- A lift-out ice bucket, 42 litres, drops into a steel frame. This part keeps its end centred as it goes down.
- Datum: the inner face of the frame's inner rail, a mild steel rail 15 mm high, to which the part is fixed.
- The seated bucket's rim is 22 mm from that face. About 2 mm of play is wanted.
- A bought plastic plug forms the sliding face. Its flange is 15 mm square and 1 mm thick, and its shank enters a 13.6 mm square hole by 7 mm.
- Two parts stand on each rail, 150 mm to either side of its middle. The space between them belongs to the user's hand.
- Load: up to 80 N, pushed straight towards the rail, when a full bucket leans on a 10 degree ramp.
- Wet, with meltwater and splashes.
- Four per cart, 8,000 a year.

The length follows from the gap: 22 mm, less 2 mm of play and 1 mm of plug flange, leaves 19 mm.

A short piece of mild steel tube, 15 x 15 x 0.7 mm, does the job. Its bore is the 13.6 mm square that the plug needs, and its outside matches both the plug's flange and the height of the rail. It can be sawn from the frame's own stock, and a 19 mm length leaves ample room for the 7 mm shank.

Both ends are cut square. One is welded to the rail and the other stays open for the plug, which goes in after powder coating. The load is slight: 80 N on about 39 mm² of wall is 2 MPa. A solid block would add weight and would still need a hole for the plug.

The model, in OpenSCAD:

```openscad
// Bucket guide. Two on each inner rail, one to each side of the hand: the bucket's tapered end slides down their plugs.
//
// Drawn along x about its own middle: the rail's face is at one end, 9.5 mm from the origin, and the plug goes in the other.

$fn = 96;

TUBE = 15;
TUBE_R = 1;                                      // corner radius of stock tube
WALL = 0.7;
GUIDE_L = 19;
length = GUIDE_L;
w = TUBE;
h = TUBE;
wall = WALL;

module outer() {
    offset(r = TUBE_R)
        square([w - 2 * TUBE_R, h - 2 * TUBE_R], center = true);
}

module bore() {
    offset(r = TUBE_R - wall)
        square([w - 2 * TUBE_R, h - 2 * TUBE_R], center = true);
}

rotate([90, 0, 90])
    linear_extrude(height = length, center = true)
        difference() {
            outer();
            bore();
        }
```
